The two leads of a robot's shoulder motor need a firm hold on the turret before they rise to the motor. Datum: the turret's flat machined pad, with two M6 threads 18 mm apart. The leads are held by a bought clamp with a foot of 14 × 33 mm and two M5 screws 24 mm apart. The clamp's foot must sit 90 mm above the pad and 36 mm behind the row of threads, level with one of them. Its two screws stand parallel to that row.

A motor 130 mm square stands beside the bracket, turned 45° to the row. Its axis is 102 mm behind the row and 68 mm to the side of the thread that is level with the clamp, on the other thread's side. It keeps its full width up to 116 mm above the pad, and is lowered in after the bracket is fitted.

A person may tug the leads with 100 N in any direction. The M6 screws go in from straight above, with the bracket in place. The robot stands in a welding shop. 1,000 a year.

The clamp sits higher than the pad and behind it, so the bracket is a Z: foot, riser and top tab, bent from one strip. The top tab points away from the foot, and a key drops straight on to the M6 screws.

The strip is S235 sheet, 60 mm wide and 5 mm thick. A tug of 100 N at 100 mm height bends the riser with 10 N m. Its section modulus is 60 × 5² / 6 = 250 mm³, so the stress is 40 MPa.

The thickness also serves the clamp: M5 threads cut straight into 5 mm of steel have six turns, and no nuts are needed.

Both bends have a 5 mm inside radius. The top tab runs on to 58 mm from the foot's end, so the clamp's 14 mm foot lies wholly on the flat beyond the bend. Two 6.6 mm holes take the foot screws. The piece is tumbled and powder coated.

The top tab's corner beside the motor is cut off by 10 mm at 45°. A square corner lies 54 and 38 mm from the motor's axis, so its gap is (54 + 38) / √2 − 65 = 0.05 mm, which the powder coat alone can fill. The cut leaves (64 + 38) / √2 − 65 = 7 mm, and the clamp's foot still lies wholly on the tab.

The part in CadQuery (millimetres):

```python
"""Lead bracket.

Z is the height above the pad. X runs backwards from the foot's front end, 10 mm ahead of the row of threads; Y = 0 is level with the clamp's middle.
"""

import cadquery as cq

CLEAR = {3: 3.4, 4: 4.5, 5: 5.5, 6: 6.6, 8: 9, 10: 11}
# path, width, thick, radius: centre line in X and Z; inside radius
LEAD_BRACKET = ([(0, 2.5), (31, 2.5), (31, 87.5), (58, 87.5)], 60, 5, 5)
LEAD_CLAMP = (10, 11, 24)  # bore, height, span

LEAD_SCREWS = [(10, 18), (10, 0)]
LEAD_CLAMP_SEAT = (46, 0, 90)
TAB_CORNER = 10  # cut off at 45 degrees, so that the tab clears the motor by 7


def fold(strip):
    """A strip with square bends."""
    path, width, thick, inner = strip
    (front, foot), (web, _), (_, tab), (back, _) = path
    half, outer = thick / 2, inner + thick
    return (
        cq.Workplane("XZ")
        .moveTo(front, foot - half)
        .lineTo(web + half - outer, foot - half)
        .tangentArcPoint((outer, outer))
        .lineTo(web + half, tab - half - inner)
        .tangentArcPoint((inner, inner))
        .lineTo(back, tab - half)
        .lineTo(back, tab + half)
        .lineTo(web - half + outer, tab + half)
        .tangentArcPoint((-outer, -outer))
        .lineTo(web - half, foot + half + inner)
        .tangentArcPoint((-inner, -inner))
        .lineTo(front, foot + half)
        .close()
        .extrude(width / 2, both=True)
    )


def clamp_screws(clamp, seat):
    bore, height, span = clamp
    return [(seat[0], seat[1] + side * span / 2) for side in (1, -1)]


part = fold(LEAD_BRACKET).edges("|Z and >X and >Y").chamfer(TAB_CORNER)

# Foot screws
part = part.faces(">Z").workplane(origin=(0, 0, 0)).pushPoints(LEAD_SCREWS).hole(CLEAR[6])

# Clamp screws
part = (
    part.faces(">Z")
    .workplane(origin=(0, 0, 0))
    .pushPoints(clamp_screws(LEAD_CLAMP, LEAD_CLAMP_SEAT))
    .hole(5)
)

result = part
```
